- Sliding piece of an air valve: at home it joins the outlet to the exhaust; moved 7 mm it joins inlet to outlet.
- Bore: 11 mm, 64 mm long. Datum: its spring end, closed by a flat cover.
- Holes into the bore, in mm from the datum: exhaust 13.5, outlet 23, inlet 32, breather 48.5, second exhaust 53. Breather and second exhaust stay joined. At the exhaust, outlet and inlet holes the bore widens to 11.7 mm, with ramped ends; at the outlet this runs from 20.8 to 25.2 mm.
- Seals: O-rings 8 x 1.5 mm, of which as few as possible may cross a hole.
- Spring: 6 mm outside, 39 mm long at home, with its first 4 mm in the cover.
- At the far end a piston pushes with up to 304 N. At home it is level with the bore's end.
- Inlet air must help the spring.
- Dry or slightly oily air, 2 to 8 bar; 3,000 a year.

A 64 mm bore less 7 mm of stroke makes the spool 57 mm long, and the cover is its stop. It is turned from 6061 bar, which is light and quick to cut.

Three seals do the work, at 2, 19.5 and 37.5 mm from the spring end. At home they stand at 9, 26.5 and 44.5 mm in the bore. Moving 7 mm takes the middle one across the outlet at 23 mm; the other two cross nothing. In its groove the ring is 11.3 mm across, so in the 11.7 mm widening it passes the hole's edge without touching. Their grooves are 8.3 mm at the floor, a squeeze of 10%, which keeps drag low. Between the 4 mm lands the spool is waisted to 8.5 mm for the air.

The spring sits in a 6.5 mm hole, 28 mm deep. The wall under the two grooves around it is 0.9 mm: 304 N / 21 mm² = 14.5 MPa.

A 3 mm hole goes on to a cross hole 32 mm from the end, which always lies in the inlet space. Inlet air so reaches the spring's room and pushes the spool home, with 57 N at 6 bar.

CAD program (FreeCAD, mm):

```python
"""Spool."""

import FreeCAD as App
import Part
from FreeCAD import Vector

PLAY = 0.1  # comes off the shaft
BLOCK_L = 64
SPOOL_D = 11
SPOOL_STROKE = 7
SPOOL_WAIST = 8.5
SPOOL_GROOVE = (8.3, 2)
SPOOL_L = BLOCK_L - SPOOL_STROKE
SPOOL_SEALS, SPOOL_LAND = (2, 19.5, 37.5), 4
SPOOL_LANDS = (*SPOOL_SEALS, SPOOL_L)
NEST_D = 6.5
NEST_SPOOL = 28
ASSIST_D = 3
CROSS_Z = 32
CROSS_D = 2.5
X = Vector(1, 0, 0)
Z = Vector(0, 0, 1)


def ring(outside, inside, height, z=0):
    base = Vector(0, 0, z)
    return Part.makeCylinder(outside / 2, height, base).cut(Part.makeCylinder(inside / 2, height, base))


def groove(shape, z, root, width):
    return shape.cut(ring(root + 12, root, width, z - width / 2))


def bore(shape, place, along, d, depth):
    return shape.cut(Part.makeCylinder(d / 2, depth, place, along))


spool = Part.makeCylinder((SPOOL_D - PLAY) / 2, SPOOL_L)
for z in SPOOL_SEALS:
    spool = groove(spool, z, *SPOOL_GROOVE)
for a, b in zip(SPOOL_LANDS, SPOOL_LANDS[1:]):
    spool = groove(spool, (a + b) / 2, SPOOL_WAIST, b - a - SPOOL_LAND)
spool = bore(spool, Vector(0, 0, 0), Z, NEST_D, NEST_SPOOL)
spool = bore(spool, Vector(0, 0, 0), Z, ASSIST_D, CROSS_Z + 2)
spool = bore(spool, Vector(-SPOOL_D, 0, CROSS_Z), X, CROSS_D, 2 * SPOOL_D)

result = spool
Part.show(result)
```
